A gripper's piston needs a soft stop at each end of its stroke, and the same piece should serve both: 6,000 a year.

In front, it sits round a 7.42 mm rod against the piston's head and meets a second piston, 15.8 mm across. At the end of travel the gap there is 0.98 mm. At the rear, it sits round a 7.5 mm post on a flat pad 14 mm across, and the piston's rim lands on it. That rim has an 11 mm hollow inside it. The gap there should end at 0.85 mm under load.

To start the piston off again, air arrives outside the pad and has to reach the hollow while the rim still rests on the stop. The rear stop takes up to 174 N, 180 times a minute, in greasy air. It must stay in place without glue.

One thickness suits both gaps: 1 mm. In front it just touches at the end of travel. At the rear it touches 0.15 mm early, and its own give and the play of the levers make up the rest.

The outside is 14 mm, the size of the pad. The bore is 7 mm, so the ring stretches onto the 7.42 rod and the 7.5 post and holds itself there.

Two notches, 2 mm wide, run in from the edge to a 10 mm circle. Stretched on the post, that circle grows to about 10.4 mm. It is still 0.3 mm inside the wall of the hollow, so air gets under a resting piston and acts in its hollow too.

The rim lands on about 53 mm², which gives 174 / 53 = 3.3 MPa. This calls for hard nitrile, 90 Shore A, which also stands the grease. How long it lasts has to be tested. A flat shape like this is cut from sheet on a steel-rule die, with no mould to pay for.

The part in CadQuery (millimetres):

```python
"""Bumper."""

import cadquery as cq

BUMPER_D, BUMPER_BORE, BUMPER_T = 14, 7, 1  # one for each end of the stroke
VENT_W, VENT_ROOT_D = 2, 10  # two notches let the air into the hollow of a piston that rests on the bumper

bumper = (
    cq.Workplane("XY")
    .circle(BUMPER_D / 2)
    .circle(BUMPER_BORE / 2)
    .extrude(BUMPER_T)
)

vents = (
    cq.Workplane("XY")
    .pushPoints([(-BUMPER_D / 2, 0), (BUMPER_D / 2, 0)])
    .slot2D(BUMPER_D - VENT_ROOT_D, VENT_W)
    .extrude(BUMPER_T)
)

result = bumper.cut(vents)
```
